Datum: the shoulder that seats on the piston; heights upward, piston at the top of its stroke.
- Carries the piston's push and pull to two levers in a gripper; 9.45 mm stroke, 20,000 a year.
- Piston: blind M2.5 × 0.45 thread, 5.5 mm deep.
- Guide bush, for a 3.5 mm rod, from 0 to 3.2 mm. Above it an O-ring, 3.5 × 1.2 mm, in a 5.5 mm gland, then a 3.7 mm hole up to 6.3 mm.
- Levers: a round nose either side, 2.4 mm across, centred 18.8 mm up and 2.1 to 3.3 mm from the axis. Each carries 31 N up or 28 N down.
- Room for the head: a slot 3.4 mm wide, 5.0 mm to either side, with a 4.2 mm round way up its middle for the rod; a roof at 23 mm, but at 21.5 mm from 3.4 mm outward. At the bottom of the stroke the slot's floor corresponds to 15.9 mm.
- It is fitted from above, through the seal, and must not turn in use.

The head is a flat yoke on a round shank, awkward to cut from bar. I mould it in 420 stainless steel, turn stud and cone, then harden it and grind shank and seats.

The yoke is 7.6 mm wide and 3.2 mm thick, so the slot keeps it from turning. It has a 2.5 mm seat on each side, giving the noses 0.1 mm of play. Its flanges are 1.3 mm thick. The upper one, which has no shank behind it, bends under 28 N at 2.5 mm from the web: 69 / 0.90 = 77 MPa.

Fitting from above means that only the lower end meets the seal. Squeezed in its gland, the ring's hole is 5.5 − 2 × 1.2 = 3.1 mm. The shank therefore starts at 3.1 mm and widens to 3.5 mm over a 15° cone, and the 2.5 mm stud passes freely.

A relief 1.9 mm across under the shoulder lets the stud screw fully home.

The part in CadQuery (millimetres):

```python
"""Piston rod. Origin on the shoulder that seats on the piston's hub, its threaded core."""

import math
import cadquery as cq

JAW_STROKE = 3
OVERTRAVEL = 0.15
PIVOT_Z = 40.7
LONG_ARM = 10.2
SHORT_ARM = 3.4
NOSE_PLAY = 0.1  # of each lever nose in its seat; the noses stay as sintered
JAW_TRAVEL = JAW_STROKE + OVERTRAVEL
PISTON_STROKE = JAW_TRAVEL * LONG_ARM / SHORT_ARM
LONG_NOSE_D = 2.4
SEAL_GROOVE_W = 2.1
SEAL_LEAD_ANGLE = 15
RING_Z = 1.6
RING_T = 1
PLUG_L = 4.9
PLUG_Z = RING_Z + RING_T
PISTON_LAND = 1.2
PISTON_TAIL_L = 2.5
MAGNET_T = 2.5
MAGNET_ROOM = 0.2  # under the hub's stop face
PISTON_Z = PLUG_Z + PLUG_L + PISTON_STROKE
PISTON_GROOVE_Z = PISTON_TAIL_L + PISTON_LAND
PISTON_L = PISTON_GROOVE_Z + SEAL_GROOVE_W + PISTON_LAND
HUB_L = PISTON_L + MAGNET_T + MAGNET_ROOM
BUSH_Z = PISTON_Z + HUB_L
ROD_D = 3.5
ROD_CONE_D = 3.1
ROD_EDGE = 0.3
STUD_D = 2.5
STUD_L = 4.8
STUD_RELIEF_D = 1.9
STUD_RELIEF_L = 1.1
YOKE_W = 7.6
YOKE_T = 3.2
YOKE_WEB = 1.5
YOKE_FLANGE = 1.3
YOKE_ROOT_R = 0.6
YOKE_NECK_D = 3  # what the wheel that grinds the flanks leaves of the web
YOKE_EDGE = 0.2
YOKE_GAP = LONG_NOSE_D + NOSE_PLAY
YOKE_H = YOKE_GAP + 2 * YOKE_FLANGE
YOKE_Z = PIVOT_Z + PISTON_STROKE / 2 - BUSH_Z
SHANK_L = YOKE_Z - YOKE_H / 2


def cone_length(wide, narrow, angle):
    """Length of a cone between two diameters; angle is to its axis."""
    return (wide - narrow) / 2 / math.tan(math.radians(angle))


ROD_CONE_L = cone_length(ROD_D, ROD_CONE_D, SEAL_LEAD_ANGLE)


def half_section(points, plane="XZ"):
    """Half the section of a round piece or hole, from (diameter, height) pairs."""
    return cq.Workplane(plane).polyline([(d / 2, z) for d, z in points]).close()


def yoke(stock=0):
    """The rod's head, with a seat for a lever's nose on either side. stock is left on the seats' flanks."""
    seats = (
        cq.Workplane("XZ", origin=(0, 0, YOKE_Z))
        .pushPoints([(-(YOKE_W + YOKE_WEB) / 2, 0), ((YOKE_W + YOKE_WEB) / 2, 0)])
        .rect(YOKE_W, YOKE_GAP - 2 * stock)
        .extrude(YOKE_T, both=True)
        .edges("|Y")
        .fillet(YOKE_ROOT_R)
    )
    return (
        cq.Workplane("XZ", origin=(0, 0, YOKE_Z))
        .rect(YOKE_W, YOKE_H)
        .extrude(YOKE_T / 2, both=True)
        .cut(seats)
        .edges("|Y")
        .edges("<X or >X")
        .chamfer(YOKE_EDGE + stock)
    )


e = ROD_EDGE
rod = half_section([
    (0, -STUD_L), (STUD_D - 2 * e, -STUD_L), (STUD_D, e - STUD_L), (STUD_D, -STUD_RELIEF_L), (STUD_RELIEF_D, -STUD_RELIEF_L),
    (STUD_RELIEF_D, 0), (ROD_CONE_D, 0), (ROD_D, ROD_CONE_L), (ROD_D, SHANK_L), (0, SHANK_L),
]).revolve(360, (0, 0, 0), (0, 1, 0))
rod = rod.union(yoke())
rod = rod.cut(
    cq.Workplane("XY", origin=(0, 0, YOKE_Z))
    .circle(YOKE_W)
    .circle(YOKE_NECK_D / 2)
    .extrude(YOKE_GAP / 2, both=True)
)

result = rod
```
